Indoors, a 60 g quadcopter brushes walls and curtains. Each of its four rotors needs a removable bumper on its outer side.

Datum: the motor's axis, with z = 0 at the top of the pod's lug. "Outward" is the craft's diagonal.
- Blades: 55 mm across, in the plane z = 16, tips within about 1 mm of it.
- Pod: round, 5.4 mm radius at z = 0, 5.3 at z = 4.5.
- Lug: 7.6 mm outward, 5.4 mm across, with a 3.4 mm bore, 7 mm deep and open below.
- Walls may meet the craft from ahead, behind or either side, which is 45° to each side of outward.
- Brushing load: 0.6 N, the craft's weight, anywhere on the bumper, without touching the blades.
- Fitted and pulled off by hand, again and again.
- As light as possible, and little in the way of the air.
- 400,000 a year.

A bumper should give and spring back, so it is moulded in light, tough PP.

The band is an arc of 33 mm radius in the plane of the blades, where a wall would meet them. It spans 130°, or 20° past each wall direction. It stands 4.7 mm off the tips. The beads that round off its ends stand 4.3 mm off.

Two spokes carry it. They run below the blades and turn up only beyond the tips. From a spoke to the free end is about 22 mm. With a band 1.5 mm thick and on average 3.5 high, F·L³/3EI gives nearly 3 mm per newton. At 0.6 N the blades stay clear; near 1 N, with the spokes' own give, they may not. This is for brushes, and has to be tested.

A split peg snaps through the lug, its barbs sloped so that a pull frees it. A yoke round 150° of the pod stops the guard from turning. The barbs need one slide in the mould.

CAD program (CadQuery, mm):

```python
"""Guard."""

import math
import cadquery as cq

DRAFT = 1  # degrees, on moulded walls
PROP_Z = 51
FRAME_Z = 28
POD_R = 5.5
LUG_AT, LUG_D, LUG_TOP, PEG_D, PEG_L = 7.6, 5.4, 35, 3.4, 8.7  # socket of the guard, on the pod's outer diagonal
PEG_PLAY, PEG_FLAT, PEG_BARB, PEG_BARB_W, PEG_CREST, PEG_SPLIT = 0.1, 1.5, 0.38, 1.2, LUG_TOP - FRAME_Z + 0.45, 6
CLIP_T = 3.6
YOKE_T = 1.3
YOKE_ARC = 150
SPLIT_W = 1.2
GUARD_R, GUARD_ARC, GUARD_T, GUARD_RISE = 33, 130, 1.5, PROP_Z - LUG_TOP - CLIP_T / 2  # the band stands in the plane of the blades
GUARD_LOW, GUARD_HIGH, GUARD_TAPER, BEAD_D = 1.7, 3, 0.1, 2.3  # the band, below and above that plane
GUARD_SPOKE, GUARD_SPOKE_W = (1.6, 24), 1.9  # a spoke passes so far beside the motor's axis, at this angle
GUARD_RIB = [(POD_R + 0.5, 0, CLIP_T / 2 - 0.1), (8, 0, CLIP_T / 2 - 0.1), (29.3, 8.4, 1.5), (GUARD_R - 1.2, 12.7, 1.8), (GUARD_R + 0.4, 13, 0.9)]  # radius, height and half depth of a spoke, which turns up beyond the blades


def both_sides(half):
    """An outline from its right half."""
    return [*half, *[(-x, y) for x, y in reversed(half) if x]]


def polar(r, degrees):
    return r * math.cos(math.radians(degrees)), r * math.sin(math.radians(degrees))


def ring(points, arc):
    """A profile of radius and height, revolved about the z axis to equal angles on both sides of +x."""
    return (
        cq.Workplane("XZ")
        .polyline(points)
        .close()
        .revolve(arc, (0, 0), (0, 1))
        .rotate((0, 0, 0), (0, 0, 1), -arc / 2)
    )


def clip(high):
    """A yoke that bears on the pod, and a seat on its lug. The motor's axis is the z axis, z = 0 the clip's middle."""
    inner = POD_R - 0.13
    base = cq.Workplane("XY", origin=(0, 0, -high / 2))
    yoke = ring([(inner, -high / 2), (inner + YOKE_T, -high / 2), (inner + YOKE_T, high / 2), (inner, high / 2)], YOKE_ARC)
    ends = base.pushPoints([polar(inner + 1, s * YOKE_ARC / 2) for s in (-1, 1)]).circle(0.95).extrude(high)
    seat = base.center(LUG_AT + 0.4, 0).circle(LUG_D / 2 - 0.15).extrude(high)
    return yoke.union(ends).union(seat)


def peg():
    """It hangs from z = 0 and slides in the lug; its split end snaps out below. The barbs' backs slope: they draw the clip onto the lug, and a hand can pull it."""
    r, crest = (PEG_D - PEG_PLAY) / 2, PEG_D / 2 + PEG_BARB
    pin = (
        cq.Workplane("XZ")
        .polyline([(0, 0), (r, 0), (r, 1.2 - PEG_L), (r - 0.4, -PEG_L), (0, -PEG_L)])
        .close()
        .revolve(360, (0, 0), (0, 1))
        .intersect(cq.Workplane("XY").box(2 * PEG_D, 2 * PEG_FLAT, 2 * PEG_L + 2))
    )
    barbs = (
        cq.Workplane("YZ")
        .polyline(both_sides([(PEG_FLAT, crest - PEG_FLAT - PEG_CREST), (crest, -PEG_CREST), (crest, -PEG_CREST - 0.2), (r - 0.3, -PEG_L)]))
        .close()
        .extrude(PEG_BARB_W / 2, both=True)
    )
    slit = cq.Workplane("XY", origin=(0, 0, -PEG_L)).rect(PEG_D + 2, SPLIT_W).extrude(PEG_SPLIT, taper=DRAFT / 2)
    return pin.union(barbs).cut(slit)


def make_spokes():
    offset_by, heading = GUARD_SPOKE
    side = GUARD_SPOKE_W / 2
    sections = []
    for x, z, deep in GUARD_RIB:
        along = math.sqrt(x * x - offset_by ** 2)
        outline = both_sides([(side - 0.08, z - deep), (side, z), (side - 0.08, z + deep)])
        sections.append(cq.Wire.makePolygon([cq.Vector(along, offset_by + u, v) for u, v in outline], close=True))
    spoke = cq.Workplane(obj=cq.Solid.makeLoft(sections, True)).rotate((0, 0, 0), (0, 0, 1), heading)
    return spoke, spoke.mirror("XZ")


def make_guard():
    """The motor's axis is the z axis, and +x points outward. The yoke's middle lies at z = 0, which is 1.8 above the top of the lug."""
    r, half, low, high = GUARD_R, GUARD_T / 2, GUARD_RISE - GUARD_LOW, GUARD_RISE + GUARD_HIGH
    band = ring([(r - half, low), (r + half, low), (r + half, low + 0.6), (r + half - 0.08, high), (r - half + 0.08, high), (r - half, low + 0.6)], GUARD_ARC)
    # the band tapers toward its ends
    under = (
        cq.Workplane("XZ")
        .polyline([(0, 0), (r + 1, 0), (r + 1, high), (0, high - GUARD_TAPER * (r + 1))])
        .close()
        .extrude(r + 1, both=True)
    )
    beads = (
        cq.Workplane("XY", origin=(0, 0, low))
        .pushPoints([polar(r, s * GUARD_ARC / 2) for s in (-1, 1)])
        .circle(BEAD_D / 2)
        .extrude(GUARD_RISE + 1.3 - low)
    )
    guard = band.intersect(under).union(beads)
    for spoke in make_spokes():
        guard = guard.union(spoke)
    return guard.union(clip(CLIP_T)).union(peg().translate((LUG_AT, 0, -CLIP_T / 2)))


result = make_guard()
```
